Two straps hold a full 1,080 N plastic tank down on a field robot that jolts over furrows and climbs 20°. From the middle of the tank's base, each strap runs lengthwise in a waist made for a band up to 50 mm wide, whose ends are at ±282 mm and whose top is 272 mm up, with 22 mm corner radii. A foam pad, 6 mm thick and squeezed to 4 mm, goes on top to take up the moulding's scatter. M6 threads wait at ±310 mm, in pairs 30 mm apart. The straps get wet with spray liquid, and 80 are needed a year.

A jolt that throws the tank up with its own weight puts 270 N on each of the four strap legs. The strip hardly feels it in tension. The feet decide the thickness, because each is bent over the 25 mm from screw to leg. With a strip of 50 x 3 mm, less its two screw holes, that gives 125 MPa, which stainless 304 stands; at 2 mm it would be about 280 MPa, beyond yield.

Stainless also needs no coating, which the rubbing tank would wear through.

The strip is laser-cut and shaped to a hoop with feet. Its legs stand 1 mm off the tank's ends. The underside of the top is 276 mm up, which squeezes the foam to its 4 mm. The shoulders are rolled to a 24 mm inside radius, so they clear the tank's corners. Each foot has two 6.6 mm holes.

The model, in FreeCAD:

```python
"""Tank strap."""

import math
import FreeCAD as App
import Part
from FreeCAD import Vector

SIDES = {"left": -1, "right": 1}
CLEAR = {3: 3.4, 4: 4.5, 5: 5.5, 6: 6.6, 8: 9, 10: 11, 12: 13.5, 16: 17.5}  # clearance holes
CROSS_YS = (-890, -270, -20, 620, 920)
BRACKET_HOLES = 30
TANK_Y = -580
TANK_L = 580
TANK_H = 280
STRAP_W = 50
STRAP_T = 3
STRAP_SINK = 8
FOAM_SQUEEZED = 4


def at(y, z):
    """A point of the strap's profile."""
    return Vector(-STRAP_W / 2, y, z)


def bend(y, z, radius, start, end):
    """Arc of the profile around (y, z), from one angle to another."""
    angles = [math.radians(a) for a in (start, (start + end) / 2, end)]
    return Part.Arc(*[at(y + radius * math.cos(a), z + radius * math.sin(a)) for a in angles])


both = lambda *xs: [side * x for x in xs for side in SIDES.values()]
STRAP_TOP = TANK_H - STRAP_SINK + FOAM_SQUEEZED


def make_tank_strap():
    half, foot, top, radius = TANK_L / 2 - STRAP_SINK + 1, TANK_L / 2 + 34, STRAP_TOP, 8 * STRAP_T

    # Centres of the bends at the top and at the foot
    top_y, top_z = half - radius, top - radius
    foot_y, foot_z = half + 2 * STRAP_T, 2 * STRAP_T

    inner_top = bend(top_y, top_z, radius, 90, 0)
    outer_foot = bend(foot_y, foot_z, 2 * STRAP_T, 180, 270)
    inner_foot = bend(foot_y, foot_z, STRAP_T, 270, 180)
    outer_top = bend(top_y, top_z, radius + STRAP_T, 0, 90)

    outline = [
        Part.LineSegment(at(0, top), inner_top.StartPoint),
        inner_top,
        Part.LineSegment(inner_top.EndPoint, outer_foot.StartPoint),
        outer_foot,
        Part.LineSegment(outer_foot.EndPoint, at(foot, 0)),
        Part.LineSegment(at(foot, 0), at(foot, STRAP_T)),
        Part.LineSegment(at(foot, STRAP_T), inner_foot.StartPoint),
        inner_foot,
        Part.LineSegment(inner_foot.EndPoint, outer_top.StartPoint),
        outer_top,
        Part.LineSegment(outer_top.EndPoint, at(0, top + STRAP_T)),
        Part.LineSegment(at(0, top + STRAP_T), at(0, top)),
    ]
    profile = Part.Face(Part.Wire([curve.toShape() for curve in outline]))
    right = profile.extrude(Vector(STRAP_W, 0, 0))
    strap = right.fuse(right.mirror(Vector(0, 0, 0), Vector(0, 1, 0))).removeSplitter()

    holes = [
        Part.makeCylinder(CLEAR[6] / 2, STRAP_T + 2, Vector(x, y - TANK_Y, -1))
        for x in both(BRACKET_HOLES / 2)
        for y in CROSS_YS[:2]
    ]
    return strap.cut(holes)


result = make_tank_strap()
Part.show(result)
```
